- Closes the open side of a robot's column, a steel channel 430 × 300 mm with 8 mm walls and 414 mm between its legs, and backs the lift's rails.
- Datum: column centre line, top of the foot plate. The top plate's underside is at 2,522 mm and rests on its own bars and ledges.
- Rail bars 50 mm wide run up at x = ±165. A pad for the lift screw's support is welded on across x = ±115, from 271 to 301.
- Loads: 4.5 kN·m bending and 3.5 kN·m twist on the column; at each rail, blocks 280 mm apart push and pull with up to 12.6 kN.
- Hands must reach inside near 400, 1,120, 1,510 and 2,400 mm.
- M12 proximity switches at x = −120, heights 172 and 2,402.
- Four leads pass at (±87, 38), (−120, 209) and (−120, 246), in grommets for 16 mm holes.
- A drip tray hangs at (±50, 24).
- Bran dust; 60 a year.

This plate makes a box of the channel, so its openings must not cost the rails their backing. It is laser-cut from 8 mm S235, the same thickness as the channel, and fits between the legs at 414 mm wide. It is 2,521 mm long, which leaves 1 mm below the top plate so that only the bars and ledges carry it.

Four hand holes of 180 × 240 mm with 40 mm corners stand at 461, 1,091, 1,501 and 2,351 mm. They end 90 mm from the centre line, so 50 mm of plate remains before each rail bar. At a hole, bending gives about 6 MPa, and I estimate 20 MPa from twist in the strips beside it.

The blocks load the plate harder. Their 12.6 kN acts 42 mm in from a leg, and if rail and bar spread it over 300 mm, the plate bends at about 165 MPa. S235 yields at 235 MPa, so it holds a single blow. But the stress reverses as the two blocks pass, a swing of 330 MPa, and a sound weld bears only about 70 MPa for two million passes. So the welds would crack early: 8 mm is too thin. The plate must grow inward to 20 mm, which cuts the swing to about 53 MPa, and the counterweight that runs behind it must lose 10 mm of depth and make up its weight in height. Strain gauges beside a rail bar must confirm the stress on the first column, before more are made.

The switches screw straight into M12 × 1 threads, and the tray into two M6. All of these are tapped after welding.

The part in build123d (millimetres):

```python
"""Column front."""

import functools
import math
from build123d import *

LIFT_DOWN, LIFT_UP = 340, 1460
SLEW_LIMITS, SLEW_LIMIT_LEAD_Z = [(-87, 184), (87, 184)], 497  # two more switches: only their x and their leads' height are used here
TABLE_T = 19
TABLE_Z = 421
FOOT_T = 19
COLUMN_W = 430
COLUMN_T = 8
TOP_Z = 3000
TOP_T = 19
HAND_HOLE = (180, 240)
HAND_HOLE_Z = (920, 1550, 1960, 2810)
TOP_PROUD = 1
FOOT_Z = TABLE_Z + TABLE_T
COLUMN_Z = FOOT_Z + FOOT_T
TOP_UNDER = TOP_Z - TOP_T
COLUMN_H = TOP_UNDER - TOP_PROUD - COLUMN_Z
SIDE_X = COLUMN_W / 2
LEAD_HOLE = 16
SUPPORT_Z = 730
BRAKE_H = 50
ENCODER_LEAD_Z = -12
BUFFER_BAR = 50
LIMIT_X, LIMIT_PAST = -120, 5  # the lift's switches trip so far past its travel
ENCODER_Z = SUPPORT_Z - BRAKE_H
TRAY_FLANGE = 40
TRAY_SCREW_X = 50
SHROUD_Z = COLUMN_Z + BUFFER_BAR
SADDLE_Z = 1186
SADDLE_L = 400
STRIKER_T = 10
CUT = Mode.SUBTRACT
CENTRE = [(0, 0)]


def both(x, y=0):
    return [(-x, y), (x, y)]


def shifted(points, dx, dy):
    return [(x + dx, y + dy) for x, y in points]


def spot(u, v, w, axis):
    """The point that lies at (u, v) across an axis and at w along it."""
    return {"z": (u, v, w), "y": (u, w, v), "x": (w, u, v)}[axis]


def rod(d, a, b, at=CENTRE, axis="z", mode=Mode.ADD):
    with Locations(*[spot(u, v, (a + b) / 2, axis) for u, v in at]):
        Cylinder(d / 2, abs(b - a), rotation={"z": (0, 0, 0), "y": (90, 0, 0), "x": (0, 90, 0)}[axis], mode=mode)


def hole(d, a, b, at=CENTRE, axis="z"):
    rod(d, a, b, at, axis, CUT)


def rounding(before, corner, after, r):
    """Start, middle and end of the arc that rounds a corner."""
    u, v = (before - corner).normalized(), (after - corner).normalized()
    half = math.radians(u.get_angle(v)) / 2
    return corner + u * (r / math.tan(half)), corner + (u + v).normalized() * (r / math.sin(half) - r), corner + v * (r / math.tan(half))


def outline(*points):
    """A face through corners (x, y) or (x, y, radius)."""
    p = [Vector(q[0], q[1]) for q in points]
    turns = [rounding(p[k - 1], p[k], p[(k + 1) % len(p)], q[2]) if len(q) > 2 and q[2] else (p[k],) for k, q in enumerate(points)]
    edges = []
    for last, turn in zip(turns[-1:] + turns, turns):
        if (turn[0] - last[-1]).length > 1e-6:
            edges.append(Edge.make_line(last[-1], turn[0]))
        if len(turn) > 1:
            edges.append(Edge.make_three_point_arc(*turn))
    face = Face(Wire(edges))
    return face if face.normal_at().Z > 0 else -face


def rectangle(x0, x1, y0, y1, r=0):
    return outline((x0, y0, r), (x1, y0, r), (x1, y1, r), (x0, y1, r))


def named(name, shape):
    shape.label = name
    return shape


def piece(make):
    """Gives a piece the name of its function, and builds it once."""
    return functools.cache(lambda: named(make.__name__[5:].replace("_", " ").capitalize(), make()))


LIMITS_Z = [SADDLE_Z + side * (SADDLE_L / 2 + STRIKER_T + travel + LIMIT_PAST) for side, travel in ((-1, LIFT_DOWN), (1, LIFT_UP))]
LEAD_HOLES = [*[(x, SLEW_LIMIT_LEAD_Z) for x, _ in SLEW_LIMITS], (LIMIT_X, SUPPORT_Z - BRAKE_H / 2), (LIMIT_X, ENCODER_Z + ENCODER_LEAD_Z)]
TRAY_SCREWS = both(TRAY_SCREW_X, SHROUD_Z - TRAY_FLANGE + 14)


@piece
def make_column_front():
    """It lies flat: y is the height above the foot plate, and z = 0 is the outer face.
    Heights such as HAND_HOLE_Z count from the floor, 459 below the foot plate's top."""
    inner = SIDE_X - COLUMN_T
    with BuildPart() as p:
        with BuildSketch():
            add(rectangle(-inner, inner, 0, COLUMN_H))
            with Locations(*[(0, z - COLUMN_Z) for z in HAND_HOLE_Z]):
                RectangleRounded(*HAND_HOLE, 40, mode=CUT)  # for hands, to reach what is inside the column
        extrude(amount=COLUMN_T)
        hole(12, 0, COLUMN_T, [(LIMIT_X, z - COLUMN_Z) for z in LIMITS_Z])
        hole(6, 0, COLUMN_T, shifted(TRAY_SCREWS, 0, -COLUMN_Z))
        hole(LEAD_HOLE, 0, COLUMN_T, shifted(LEAD_HOLES, 0, -COLUMN_Z))
    return p.part


result = make_column_front()
```
